2,000 a year, four to a machine: the uprights between the chassis of a wheeled disinfection tower and its ring handle.

Datum: the upright's lower end, z = 0. There a turned plug is welded on, 22 mm across, with a spigot of 15.6 mm that goes 17 mm up inside; the plug is bolted to the chassis. The handle is a horizontal 22 mm tube with its axis at z = 919, welded on. Between them the upright passes a 24 mm hole in the deck.

In one of the four, a 3.5 mm cable drops from the handle. Its plug measures 10.8 mm over the corners and must come out on the side facing the tower's middle, at z = 42, through a grommet for a 12 mm hole. Both ends are closed by welding.

The handle takes 250 N sideways, shared by the four. Surfaces are wiped with disinfectant.

A straight tube does all of this, so I saw it from 304 stock, 22 x 3 mm. The 16 mm bore takes the plug's spigot and lets the cable's plug fall through.

The top is notched with a 22 mm saddle to fit the handle. The tube ends 3 mm below the handle's axis, at 916 mm; carried up to the axis, the saddle's horns would run out to feather edges that burn away in welding.

A 12 mm hole through the inner wall at 42 mm lets the cable out. I drill it in all four: it also vents the tube while both ends are welded, and there is only one part to stock.

That hole is the weakest section. Each upright takes 62.5 N, 877 mm above it, so the moment is 55 N m. Over about 377 mm3 that is 145 MPa. A 2 mm wall would give about 180, with little left to yield near 205.

CAD program (CadQuery, mm):

```python
"""Post."""

import cadquery as cq

SKIRT_Z = 120
TUBE_D = 22
RING_Z = 1047
POST_WALL = 3
COPE_D = 22
COPE_DROP = 3
PLUG_RIM = 3
LEAD_HOLE = 12
LEAD_Z = 170
CHASSIS_T = 5
FLOOR_Z = SKIRT_Z + CHASSIS_T
POST_L = RING_Z - COPE_DROP - FLOOR_Z - PLUG_RIM


def coped_tube(length):
    tube = cq.Workplane("XY").circle(TUBE_D / 2).circle(TUBE_D / 2 - POST_WALL).extrude(length)
    cope = (
        cq.Workplane("XZ", origin=(0, 0, length + COPE_DROP))
        .circle(COPE_D / 2)
        .extrude(TUBE_D, both=True)
    )
    return tube.cut(cope)


lead_hole = (  # vents the welds, and lets the cable out
    cq.Workplane("YZ", origin=(0, 0, LEAD_Z - FLOOR_Z - PLUG_RIM))
    .circle(LEAD_HOLE / 2)
    .extrude(-TUBE_D)
)
post = coped_tube(POST_L).cut(lead_hole)

result = post
```
